Each end of a magnetised motor rotor needs a distance piece between the laminated cores and the ball bearing. 12,000 a year, the same piece at both ends.

From the shaft's shoulder, going toward the bearing:
- at 0: the shoulder, 19.96 mm across, with cores of 20 mm bore round it. Holes in the cores begin 15.75 mm from the axis and should stay open;
- from 0 to 6: a 15.005 mm journal;
- at 6: the bearing's inner ring, 21.4 mm across. The outer ring's side begins at 21.6 mm and must not be touched.

At the front end a circlip lies from 4.5 to 6, and its lugs reach in to 26.2 mm diameter.

The piece passes up to 120 N of thrust. It should not lead the magnets' flux into the bearing.

Aluminium 6061-T6 keeps the rotor's flux out of the bearing, and a small round piece like this is quickest turned from bar.

It is a flange with a nose. The flange, 28 mm across and 2.5 mm thick, lies on the shaft's shoulder and overlaps the cores' 20 mm bore by 4 mm all round, which shuts them in. At 14 mm radius it still leaves the holes in the cores open.

The nose is 20.6 mm across, so it bears on the inner ring and stays 0.5 mm clear of the outer ring's side all round. It also passes inside the circlip's lugs with 2.8 mm to spare, and the flange ends 2 mm before the circlip.

The length is 6 mm, shoulder to bearing. On the nose's end face, 15.05 to 20 mm, 120 N gives less than 1 MPa. The bore is 15.05 mm, a sliding fit, with a 0.5 mm chamfer at the flange.

CAD program (CadQuery, mm):

```python
"""Rotor spacer. Its flange, z = 0, lies on a shoulder of the shaft and shuts in the cores; its nose lies on the bearing's inner ring."""

import cadquery as cq

LEAD_IN = 0.5
BEARING_BORE = 15
SPACER_L, SPACER_D, SPACER_FLANGE_D, SPACER_FLANGE_L = 6, 20.6, 28, 2.5
SPACER_BORE = BEARING_BORE + 0.05

bore, flange, nose = SPACER_BORE / 2, SPACER_FLANGE_D / 2, SPACER_D / 2

# Half a section (radius, z), to be revolved about z.
spacer = (
    cq.Workplane("XZ")
    .moveTo(bore + LEAD_IN, 0)
    .lineTo(flange, 0)
    .lineTo(flange, SPACER_FLANGE_L)
    .lineTo(nose + 0.4, SPACER_FLANGE_L)
    .tangentArcPoint((-0.4, 0.4), relative=True)
    .lineTo(nose, SPACER_L - 0.3)
    .lineTo(nose - 0.3, SPACER_L)
    .lineTo(bore, SPACER_L)
    .lineTo(bore, LEAD_IN)
    .close()
    .revolve(360, (0, 0, 0), (0, 1, 0))
)

result = spacer
```
